A blood analyzer's control panel needs a frame that marks out its display and the five soft keys below it, and hides the raw edge of the keypad's opening. From the middle of the 115.2 x 86.4 mm picture, the opening is 118 x 90 mm and centred, and the keys lie 54.5 mm below on a 23 mm pitch; the flat keypad face ends 72 mm to the left and 60 mm above, while raised keys begin 83 mm to the right and 76 mm below. Fingers press the soft keys and staff wipe the panel with a damp cloth; 600 are needed a year.

The frame must cover the opening's edge without covering the picture. A 117 x 89 mm window does both: it overlaps the opening by 0.5 mm all round and leaves 0.9 mm beside the picture and 1.3 mm above and below it.

I laser-cut it from 1.5 mm acrylic sheet. The part is flat, so it needs no mould, and the thin sheet keeps the soft keys only slightly recessed. The outside is 132 x 115 mm, which stays on the flat keypad face and clear of the raised keys.

Five 14 x 12 mm openings sit over the soft keys. The lower limb is 19 mm deep to hold them, with 4 mm of material above each opening and 3 mm below. The finger sets their height: a fingertip of 8 mm radius sinks only 0.8 mm into a 7 mm gap, and the key lies 1.5 mm down, so it takes a hard push to reach it. In a 12 mm gap the fingertip can sink 2.7 mm. The side limbs are 7.5 mm wide and give the adhesive a continuous band round the window. Rounded corners avoid sharp notches in the acrylic.

The model, in CadQuery:

```python
"""Screen surround. The picture's middle is at x = 87, z = 590.5; x runs right, z up, and the front faces -y."""

import cadquery as cq

PANEL_Y = -92
SCREEN_AT = (87, 590.5)
SCREEN_X, SCREEN_Z = ((middle - size / 2, middle + size / 2) for middle, size in zip(SCREEN_AT, (117, 89)))


def around(middle, size):
    return middle - size / 2, middle + size / 2


def inset(span, by):
    return span[0] + by, span[1] - by


def plate(x, z, radius, span):
    """A rectangle over the spans x and z with rounded corners, extruded over a span of y."""
    return (
        cq.Workplane("XZ", origin=(sum(x) / 2, max(span), sum(z) / 2))
        .rect(x[1] - x[0], z[1] - z[0])
        .extrude(max(span) - min(span))
        .edges("|Y")
        .fillet(radius)
    )


span = (PANEL_Y - 2.7, PANEL_Y - 1.2)
part = plate(inset(SCREEN_X, -7.5), (SCREEN_Z[0] - 19, SCREEN_Z[1] + 7), 3, span)
part = part.cut(plate(SCREEN_X, SCREEN_Z, 1, span))
for k in range(5):  # openings over the soft keys, high enough for a fingertip to reach them
    part = part.cut(plate(around(sum(SCREEN_X) / 2 + 23 * (k - 2), 14), around(SCREEN_Z[0] - 10, 12), 2, span))

result = part
```
